A wire feeder rides behind the elbow of a welding robot and needs a support that reaches back from the elbow's shelf.

Datum: the shelf's surface, z 0; x forward from the elbow axis, y to the left of the centre plane; mm.

- Shelf: M6 threads at x −44 and −14, y −24 and 12.
- Feeder: four insulating posts, 16 across and 23 tall, at x −274 and −190, y −48 and 13, screwed on from below with M6.
- Feeder mass about 7 kg, centred at x −235. Allow 3 g when the elbow stops.
- The elbow's rear cover, outer face at x 12 and lower edge at z 6, must come off rearward with the bracket in place. It needs 20 of free room.
- From x 15 forward, right of y −49, the elbow's box juts out over the shelf's level, with its underside at z 5.
- Two leads, 8 and 4 thick, run to the feeder under its floor. Hoses are tied alongside.
- 800 a year.

This is a cantilever, worst at the rear shelf screws: 7 × 9.81 × 3 × 0.191 = 39 N m. A flat 4 mm strip 100 mm wide would see about 170 MPa there, and would nod with every stop. Folding up two flanges to 24 mm brings that to about 33 MPa at the same thickness.

So it is an upward-open channel of 4 mm mild steel S235, laser cut, bent twice, then drilled and powder coated. The leads lie in it, under the feeder, and six 6 mm holes in each flange take hose ties. The flanges' top edges are chamfered 0.3 mm.

The flanges end at x −10, 22 mm behind the rear cover. The heads of the front shelf screws stand higher than the cover's lower edge and reach to x −9, which leaves it 21 mm. Only the flat web, 4 mm high, runs on below the cover's edge to x 8, with a narrow tongue to x 58. Eight 6.6 mm holes take the screws of shelf and posts.

The part in FreeCAD (millimetres):

```python
"""Feeder bracket. A channel, open upward, whose web runs on as a tongue under the elbow's box.
Here z starts at the elbow axis, so the shelf's surface lies at z 80."""

import FreeCAD as App
import Part
from FreeCAD import Vector

BREAK = 0.3
CLEAR = {3: 3.4, 4: 4.5, 5: 5.5, 6: 6.6, 8: 9, 10: 11, 12: 13.5, 14: 15.5}


def grid(across, along):
    return [(a, b) for a in across for b in along]


SHELF_Z = 80
SHELF_SPOTS = grid((-44, -14), (-24, 12))
BRACKET_X, BRACKET_Y, BRACKET_T, BRACKET_H, TONGUE = (-288, -10), (-70, 30), 4, 24, (58, -54)
BRACKET_WEB = 8  # the flanges stop short of the web, so that the rear cover comes off past them
BRACKET_ROW = [(BRACKET_X[0] + 12 + 27 * k, SHELF_Z + 15) for k in range(6)]  # holes for hose ties, in both flanges
FEEDER_SPOTS = grid((-274, -190), (-48, 13))

(y0, y1), t, top = BRACKET_Y, BRACKET_T, SHELF_Z + BRACKET_H


def trough(inset):
    """The channel's outline, filled, set in from its outside; its two lower edges are rounded."""
    length, low = BRACKET_X[1] - BRACKET_X[0], SHELF_Z + inset
    block = Part.makeBox(length, y1 - y0 - 2 * inset, BRACKET_H, Vector(BRACKET_X[0], y0 + inset, low))
    edges = [e for e in block.Edges if abs(e.CenterOfMass.z - low) < 0.01 and abs(e.Length - length) < 0.01]
    return block.makeFillet(2 * t - inset, edges)


bracket = trough(0).cut(trough(t))
bracket = bracket.makeChamfer(BREAK, [e for e in bracket.Edges if e.CenterOfMass.z > top - 0.01])

corner = Vector(BRACKET_X[1], y0 + 2 * t, SHELF_Z)
web = Part.makeBox(BRACKET_WEB - BRACKET_X[1], y1 - y0 - 4 * t, t, corner)
tongue = Part.makeBox(TONGUE[0] - BRACKET_X[1], TONGUE[1] - y0 - 2 * t, t, corner)
bracket = bracket.multiFuse([web, tongue]).removeSplitter()

bolts = [Part.makeCylinder(CLEAR[6] / 2, t + 2, Vector(x, y, SHELF_Z - 1)) for x, y in SHELF_SPOTS + FEEDER_SPOTS]
hose_ties = [Part.makeCylinder(6 / 2, y1 - y0 + 2, Vector(x, y0 - 1, z), Vector(0, 1, 0)) for x, z in BRACKET_ROW]

result = bracket.cut(bolts + hose_ties)
Part.show(result)
```
